Two hundred times a year, a robot tool changer needs a pin that carries its tool's earth, up to 100 A, into a spring-lined socket. From the face of the block that holds it, in mm, there is a bore 17.5 across and 22 deep, then a 9 mm hole out to the back at 40, where an M8 nut, a 1.6 washer and the lug of a 16 mm² cable go on. The socket's sleeve is 17 across outside and comes 18.8 into the bore; its 9.7 hole ends 11.2 above the face, its contact band, made for a 9.5 pin, lies 2.8 to 12.8 below the face, and its 60° mouth opens 1.7 a side, while the pin may arrive 3 off centre. The sleeve gives way to the pin: it floats 2.75 each way in its own block, and its mouth can lean 0.2 further.

The contact band fixes the diameter at 9.5 mm; the rest follows from reach. The pin stands 9.5 mm out of the block, so it meets the socket early, and stops 1.7 mm short of the socket's end.

To catch 3 mm of offset, its nose tapers by 1.2 mm a side at the mouth's own 30°. With the mouth's 1.7 mm and 0.1 mm of play, that makes 3.0 mm.

A foot 17.4 mm across seats on the floor of the bore and keeps the pin square. It is 2.5 mm thick, which leaves 0.7 mm below the incoming sleeve. An M8 stud runs on to 55 mm from the face, which leaves 6.6 mm for the lug besides washer and nut.

Brass C360 conducts well and turns easily, all in one piece from bar. Silver plating keeps the contact resistance low.

The model, in CadQuery:

```python
"""Earth pin."""

from math import radians, tan
import cadquery as cq

M8_D = 8
LEAD_IN = 0.5
EARTH_BORE = 17.5
EARTH_DEPTH = 22
EARTH_STUD_END = -55
EARTH_PIN_D = 9.5
EARTH_PIN_H = 9.5
EARTH_FOOT_H = 2.5
EARTH_NOSE = 1.2
EARTH_LEAD_SLOPE = tan(radians(30))


def outline(points):
    """A closed sketch through points; a third number rounds that corner."""
    corners = [p[:2] for p in points]
    sketch = cq.Sketch().polygon([*corners, corners[0]])
    for x, y, radius in (p for p in points if len(p) == 3):
        sketch.vertices(cq.selectors.NearestToPointSelector((x, y, 0))).fillet(radius).reset()
    return sketch


def stud(shoulder, end):
    return [(M8_D / 2, shoulder), (M8_D / 2, end + 0.8), (M8_D / 2 - 0.8, end)]


EARTH_FOOT_R = EARTH_BORE / 2 - 0.05
EARTH_STUD = [(EARTH_FOOT_R, LEAD_IN - EARTH_DEPTH), (EARTH_FOOT_R - LEAD_IN, -EARTH_DEPTH), *stud(-EARTH_DEPTH, EARTH_STUD_END)]
EARTH_PIN = [(EARTH_PIN_D / 2 - EARTH_NOSE, EARTH_PIN_H, 0.5), (EARTH_PIN_D / 2, EARTH_PIN_H - EARTH_NOSE / EARTH_LEAD_SLOPE, 2),
             (EARTH_PIN_D / 2, EARTH_FOOT_H - EARTH_DEPTH, 0.4), (EARTH_FOOT_R, EARTH_FOOT_H - EARTH_DEPTH)]

pin = (
    cq.Workplane("XZ")
    .placeSketch(outline([(0, EARTH_PIN_H), *EARTH_PIN, *EARTH_STUD, (0, EARTH_STUD_END)]))
    .revolve(360, (0, 0, 0), (0, 1, 0))
)

result = pin
```
